A camera ball turns between two cheeks of an aluminium yoke. A motor drives and locates it on one side. Design the fixed journal for the other side, 100 a year. Heights count from the floor of a recess in the cheek's outer face, toward the ball.

- The recess is 26 mm across. From 1.9 mm above its floor a cover's spigot narrows it to 22.8 mm, and 5.2 mm of height is free.
- The cheek is 3.3 mm thick there, with a reamed 12 mm hole on the ball's axis and four M2.5 threads on a 17 mm circle.
- The ball's flat side begins at 5.5 mm. Its 688 bearing (8 x 16 x 5 mm) lies from 7 to 12 mm, behind an opening 14 mm across.
- The ball is already in place, so the journal enters from outside.
- It must keep the axis in line, but must not push the ball along it.
- Load: 7 N across the axis, at 3 g.

The load is trivial; alignment is the task. Pilot, journal and the flange's seating face all point the same way, so a lathe cuts them in one clamping and they share one axis. I use 6061-T6, anodised: it is light and expands with the yoke.

The pilot measures 11.98 mm in the 12 mm hole. It is 4.8 mm long, so it fills the hole's whole depth and ends 0.7 mm short of the ball.

The journal is 7.98 mm across and ends at 13 mm, 1 mm beyond the bearing. With 0.02 mm of play it slides in the inner ring, and no shoulder touches the bearing, so the motor alone sets the ball's place. Both steps have 0.5 mm chamfers, which find their bores from outside.

A flange, 22 mm across and 2.5 mm thick, takes four M2.5 screws through 2.9 mm holes. With 1.4 mm heads it needs 3.9 of the 5.2 mm.

The model, in build123d:

```python
"""Idler stub."""

import math
from functools import cache
from build123d import *

LEAD_IN = 0.5
CLEAR = {2.2: 2.5, 2.5: 2.9, 2.9: 3.4, 3: 3.4, 4: 4.5}
SHAFT_D = 8
BEARING_T = 5
BALL_FLAT_X = 35.3
PITCH_PILOT_D = 12
PILOT_PLAY = 0.02
GIMBAL_GRIP = 3.3
CHEEK_X = 37.5


def on_circle(diameter, angles):
    return [(diameter / 2 * math.cos(math.radians(a)), diameter / 2 * math.sin(math.radians(a))) for a in angles]


def turned(profile):
    with BuildPart() as part:
        with BuildSketch(Plane.XZ):
            Polygon(*profile, align=None)
        revolve(axis=Axis.Z)
    return part.part


IDLER_FLANGE, IDLER_CIRCLE = (22, 2.5), 17  # diameter and thickness; four M2.5
IDLER_HOLES = on_circle(IDLER_CIRCLE, (45, 135, 225, 315))
IDLER_BEARING_X = BALL_FLAT_X - 1.5


def idler_profile():
    """Flange, pilot and journal, from the floor of the cheek's recess inward. The journal slides in its bearing, so that the motor alone locates the ball."""
    r, t = IDLER_FLANGE[0] / 2, IDLER_FLANGE[1]
    pilot, journal = (PITCH_PILOT_D - PILOT_PLAY) / 2, (SHAFT_D - PILOT_PLAY) / 2
    step, end = GIMBAL_GRIP + 1.5, CHEEK_X + GIMBAL_GRIP - IDLER_BEARING_X + BEARING_T + 1
    return [(0, -t), (r, -t), (r, 0), (pilot, 0), (pilot, step - LEAD_IN), (pilot - LEAD_IN, step), (journal, step), (journal, end - LEAD_IN), (journal - LEAD_IN, end), (0, end)]


@cache
def make_idler_stub():
    with BuildPart() as stub:
        add(turned(idler_profile()))
        with Locations(*IDLER_HOLES):
            Hole(CLEAR[2.5] / 2)
    return stub.part


result = make_idler_stub()
```
